- Clear front window of a robot's controller: protects the display and finishes the panel.
- Datum: the panel's centre; y toward the top of the picture, in mm.
- Lies in a recess 51 × 51, corner radius 3.5, 1.1 deep, on adhesive tape 0.1 thick. It should end flush with the case.
- Three keys, 8 × 5.2 with corner radius 1, pass through it at x = −12, 0 and 12, y = −21.
- The display's glass lies 0.5 below the cover's underside, behind an opening 46.4 × 41.4 in the deck.
- Handled by pupils, indoors.
- The shop's steel-rule dies cut no web narrower than 2.
- 5,000 a year.

Clear acrylic sheet, 1 mm thick, fills the recess flush once the 0.1 mm tape is under it. It is stiff, clear and hard enough for daily wiping.

The plate is 50.6 mm square with 3.3 mm corners, which leaves 0.2 mm all round. The key openings are 8.6 × 5.8 mm, 0.3 mm clear of each key, so a slightly misplaced cover doesn't rub.

In front of the keys that leaves webs only 1.4 mm wide, too narrow for the dies. A laser cuts them without pressing on the sheet, and needs no tool. Once stuck down, the webs are backed by the deck.

The middle spans the display's opening unsupported. Whether a hard thumb press closes the 0.5 mm gap to the glass is to be tested.

The model, in build123d:

```python
"""Screen cover."""

from build123d import *

COVER = 50.6
COVER_R = 3.3
COVER_T = 1
KEY = (8, 5.2)
KEY_R = 1
KEY_PITCH = 12
KEY_Y = -21
KEY_PLAY = 0.3  # in the cover's openings


def grown(size, margin):
    return [length + 2 * margin for length in size[:2]]


def key_places():
    return Locations([(column * KEY_PITCH, KEY_Y) for column in (-1, 0, 1)])


with BuildPart() as cover:
    with BuildSketch():
        RectangleRounded(COVER, COVER, COVER_R)
        with key_places():
            RectangleRounded(*grown(KEY, KEY_PLAY), KEY_R + KEY_PLAY, mode=Mode.SUBTRACT)
    extrude(amount=COVER_T)

result = cover.part
```
